On a toy astronaut's chest, a 1.5 mm thick deck leaning forward by 36° carries a collar that holds dome, pilot's head and lamp, and must keep them on when a child pulls the dome with 50 N. Taking the dome's axis on the deck as datum, the deck has a slot 9.6 mm wide that starts 4.4 mm in front and is open to the rear until the torso is closed, and 12.2 mm in front the chest rises from it at 36°; the dome is 26.4 mm across with its rim 1.2 mm up and a 24° barb on each side, 0.15 to 1.4 mm up and 27.7 mm over both. The head's base lies 1.2 mm up, its 11.6 mm bore is plumb and crosses the deck 0.5 mm in front of the datum, and a 3 mm lamp comes up the dome's axis; we need 200,000 a year.

The deck's slot is open at the rear, so the collar can slide in on two hooks and needs no screws. Each hook has a shank of 1.9 × 6.4 mm and a 1.6 mm foot, with 0.2 mm of play under the deck. A 50 N pull puts 25 N on each foot, about 1.85 mm off the shank's middle: 25 × 1.85 / 3.9 mm³ + 25 / 12 mm² ≈ 14 MPa, well within ABS.

The ring is 29 mm across and 3.6 mm high, with a 26.7 mm bore for the dome. Windows at the sides take the barbs under 2 mm of wall. The front is cut away where the chest rises.

A plumb bore cut by a leaning floor is an oval, so the head's spigot is oval and also keeps the face forward.

The part is injection moulded along its axis. Openings in the floor over the hooks' feet let the tool form their upper faces without slides. The beads round the floor are trim.

The part in CadQuery (millimetres):

```python
"""Collar."""

from math import atan, cos, degrees, radians, sin, tan
import cadquery as cq

WALL = 1.5
DRAFT = 1.2  # degrees
DECK_Y, DECK_Z, DECK_LEAN = -2.9, 107.7, 36
LEDGE_Z = 100.5  # the level top of the chest in front of the deck
COLLAR_D, COLLAR_H, COLLAR_FLOOR = 29, 3.6, 1.2
HOOK_X, HOOK_Y, HOOK_T, HOOK_FOOT, HOOK_PLAY = 4.6, (-4.2, 2.2), 1.9, 1.6, 0.2
DOME_D = 26.4
DOME_WALL = 1.1
BARB_ARC, BARB_OUT, BARB_Z, DOME_PLAY = 24, 0.65, (0.15, 1.4), 0.15  # on tabs that reach into the floor, under a deep bridge
BEAD_R, BEAD_D, BEAD_ANGLES = 10.6, 2.3, (27, 42, 57)
PIPE_R, PIPE_D, PIPE_ANGLES = 9.7, 1.6, (72, 80, 88, 96)
NECK_D = 11.6
NECK_Y = -3.3
NECK_H = 1
LED_D = 3

lean = radians(DECK_LEAN)
hook_mid, hook_length = (HOOK_Y[0] + HOOK_Y[1]) / 2, HOOK_Y[1] - HOOK_Y[0]


def on_deck(y, z):
    """A point (y, z) of the robot in the frame of the deck."""
    y, z = y - DECK_Y, z - DECK_Z
    return y * cos(lean) + z * sin(lean), z * cos(lean) - y * sin(lean)


def under_ledge():
    """What the ledge of the chest takes from the collar."""
    gap = 0.03
    ledge = LEDGE_Z + gap
    knee = on_deck(DECK_Y + (ledge - DECK_Z - gap / cos(lean)) / tan(lean), ledge)
    front = on_deck(-40, ledge - 0.5)
    return (
        cq.Workplane("YZ")
        .polyline([(0, -8), (0, gap), knee, front, (front[0], -8)])
        .close()
        .extrude(25, both=True)
    )


def barb_windows():
    """Openings under the collar's wall for the dome's barbs, with room for them to spring inward."""
    half = DOME_D / 2 * sin(radians(BARB_ARC / 2)) + 0.4
    x0, x1 = DOME_D / 2 - DOME_WALL - BARB_OUT - 0.2, COLLAR_D / 2 + 1
    return (
        cq.Workplane("XY", origin=(0, 0, -0.1))
        .pushPoints([((x0 + x1) / 2, 0), (-(x0 + x1) / 2, 0)])
        .rect(x1 - x0, 2 * half)
        .extrude(BARB_Z[1] + DOME_PLAY + 0.1, taper=DRAFT)
    )


def hook_windows():
    """Openings in the floor through which the cavity forms the tops of the hooks' feet."""
    slope = 0.012
    top = COLLAR_FLOOR + NECK_H + 0.1
    depth = top + WALL + HOOK_PLAY
    width = HOOK_FOOT + 0.15
    x = HOOK_X + width / 2
    return (
        cq.Workplane("XY", origin=(0, hook_mid, top))
        .workplane(invert=True)
        .pushPoints([(x, 0), (-x, 0)])
        .rect(width + 2 * slope * depth, hook_length + 0.3 + 2 * slope * depth)
        .extrude(depth, taper=degrees(atan(slope)))
    )


r, seat = COLLAR_D / 2, DOME_D / 2 + DOME_PLAY
collar = (
    cq.Workplane("XZ")
    .polyline([
        (r - 0.04, COLLAR_H - 1),
        (r + 0.02, 0),
        (0, 0),
        (0, COLLAR_FLOOR),
        (seat - 0.04, COLLAR_FLOOR),
        (seat, COLLAR_H - 0.3),
        (seat + 0.3, COLLAR_H),
    ])
    .radiusArc((r - 0.04, COLLAR_H - 1), 1.1)
    .close()
    .revolve(360, (0, 0, 0), (0, 1, 0))
)

# spigot for the head
spigot_y = (NECK_Y - DECK_Y + COLLAR_FLOOR * sin(lean)) / cos(lean)
spigot = (
    cq.Workplane("XY", origin=(0, spigot_y, COLLAR_FLOOR))
    .ellipse(NECK_D / 2 - 0.1, NECK_D / 2 / cos(lean) - 0.1)
    .workplane(offset=NECK_H)
    .ellipse(NECK_D / 2 - 0.1 - 0.2 * NECK_H, NECK_D / 2 / cos(lean) - 0.1 - NECK_H * tan(lean))
    .loft()
)
collar = collar.union(spigot)

for ring, d, angles in ((BEAD_R, BEAD_D, BEAD_ANGLES), (PIPE_R, PIPE_D, PIPE_ANGLES)):
    bead = (
        cq.Workplane("XY")
        .circle(d / 2)
        .extrude(d / 3)
        .union(cq.Workplane("XY", origin=(0, 0, d / 3)).sphere(d / 2, angle1=0))
    )
    for angle in (*angles, *(-a for a in angles)):
        collar = collar.union(
            bead.translate((ring * sin(radians(angle)), -ring * cos(radians(angle)), COLLAR_FLOOR))
        )

collar = collar.cut(under_ledge())

for way in (-1, 1):  # hooks that slide in under the deck
    stem = (
        cq.Workplane("XY", origin=(way * (HOOK_X - HOOK_T / 2), hook_mid, -WALL - HOOK_PLAY - 0.1))
        .rect(HOOK_T, hook_length)
        .extrude(WALL + HOOK_PLAY + 0.2)
    )
    foot = (
        cq.Workplane("XY", origin=(way * (HOOK_X + (HOOK_FOOT - HOOK_T) / 2), hook_mid, -WALL - HOOK_PLAY))
        .workplane(invert=True)
        .rect(HOOK_T + HOOK_FOOT, hook_length)
        .extrude(HOOK_FOOT, taper=DRAFT)
    )
    collar = collar.union(stem).union(foot)

collar = collar.cut(hook_windows()).cut(barb_windows())
collar = collar.cut(cq.Workplane("XY").circle(LED_D / 2 + 0.1).extrude(10, both=True))

result = collar
```
